- Leads engine air from above a robot's sloping hood down to the air cleaner.
- Datum: lower end of the stack, on its upright axis.
- At the datum it joins a flat ring, 130 mm outside with a 76 mm bore, that seals on the air cleaner. The cleaner's own inlet has a 70 mm bore.
- The hood's 2 mm steel sheet crosses the axis 48 mm up, sloping by about 20°.
- On top sits a bought rain cap for a 102 mm pipe. It slides 32 mm down over the pipe, to an upper end 196 mm above the datum, and takes two 4.2 mm tapping screws, on opposite sides, 15 mm below that end.
- Air: about 110 L/s. Rain, hose water and heat outside.
- 30 a year.

The rain cap asks for a 102 mm pipe, and tube of that size comes ready from stock. So the part is one saw cut to 196 mm and two drilled holes.

With a 2 mm wall the bore is 98 mm, and 110 L/s moves at about 15 m/s. The cleaner's 70 mm inlet has half that area, so the stack doesn't choke the engine.

I choose stainless 304 because rain and hose water reach the inside, and flaking paint or rust there would go straight into the air cleaner. It needs no coating. A 2 mm wall can be welded to the hood's 2 mm sheet and to the ring below. The holes are 3.3 mm, the core size for the 4.2 mm tapping screws, so the cap needs no nuts inside the air way.

The model, in CadQuery:

```python
"""Intake stack."""

import cadquery as cq

TAPPING_CORE = 3.3  # for an ST4.2 screw
STACK_D = 102
STACK_WALL = 2
STACK_LOW = 889
STACK_TOP = 1085
CAP_SCREW = 15  # below the top of the stack

stack = (
    cq.Workplane("XY")
    .circle(STACK_D / 2)
    .circle(STACK_D / 2 - STACK_WALL)
    .extrude(STACK_TOP - STACK_LOW)
)

# One drill through both walls
cap_screws = (
    cq.Workplane("XZ", origin=(0, 0, STACK_TOP - STACK_LOW - CAP_SCREW))
    .circle(TAPPING_CORE / 2)
    .extrude(STACK_D, both=True)
)

result = stack.cut(cap_screws)
```
